At each end of a servo rotor's core we want a ring that holds the sheets together and gives a plane for correcting imbalance. That makes two a motor, 40,000 a year.

Take the motor axis and the core's end face as datum. The ring presses onto a knurled shaft seat of 12.04 mm diameter. The core behind it is 17.4 mm across. Magnets surround the core from radius 8.7 to 11.4 mm, and their outer ends lie 0.5 mm below its end face. The front ring also rests against a 14 mm shaft collar, 3 mm from the core. The rotor has to pass a 24 mm bore.

It turns at up to 9,000 rpm and about 100 °C. Correction is by adding weight, because chips from drilling could be carried into the air gap.

Steel this close to the magnets would short part of their flux at the ends. Aluminium 6061-T6 doesn't, and it adds little inertia. The ring is turned and parted from bar, then drilled in a jig.

The 12 mm bore gives 0.04 mm of press fit on the knurl. Aluminium outgrows steel by about 0.01 mm at 100 °C, so most of the grip remains.

At 20 mm outside, the ring covers the whole face of the core and overlaps the magnets by 1.3 mm, so they can't creep out along the shaft. It stays well inside the 24 mm bore. The 3 mm thickness fills the gap to the collar.

Six holes of 1.8 mm on a 16 mm circle take balancing putty and, where more weight is needed, brass pins of 1.7 x 3 mm bedded in it. The circle runs midway between bore and rim, which leaves 1.1 mm of metal on both sides of each hole. Putty alone is too light for the larger errors. A hole holds 7.6 mm³ of it, or 0.019 g at 2.5 g/cm³, so three neighbouring holes correct at most 0.3 g·mm. A single magnet, 8.9 mm wide and 12.5 mm long, that is 0.05 mm too thick already causes about 0.45 g·mm. A brass pin weighs 0.058 g, so three neighbours correct about 0.9 g·mm. At 9,000 rpm each pin presses on the wall of its hole with 0.4 N, and the putty only has to keep it from sliding out. Bore and rim have 0.3 mm chamfers.

CAD program (CadQuery, mm):

```python
"""Balance ring. It clamps one end of the core; its holes take balancing putty, and brass pins of 1.7 x 3 bedded in it."""

import cadquery as cq

BALANCE_D = 20
BALANCE_T = 3
BALANCE_HOLES, BALANCE_HOLE_D, BALANCE_PCD = 6, 1.8, 16
SEAT_D = 12


def make_ring(bore, outside, height, edge=0):
    ring = cq.Workplane("XY").circle(outside / 2).circle(bore / 2).extrude(height)
    if edge:
        ring = ring.edges("%CIRCLE").chamfer(edge)
    return ring


holes = (
    cq.Workplane("XY")
    .polarArray(BALANCE_PCD / 2, 0, 360, BALANCE_HOLES)
    .circle(BALANCE_HOLE_D / 2)
    .extrude(BALANCE_T)
)

result = make_ring(SEAT_D, BALANCE_D, BALANCE_T, 0.3).cut(holes)
```
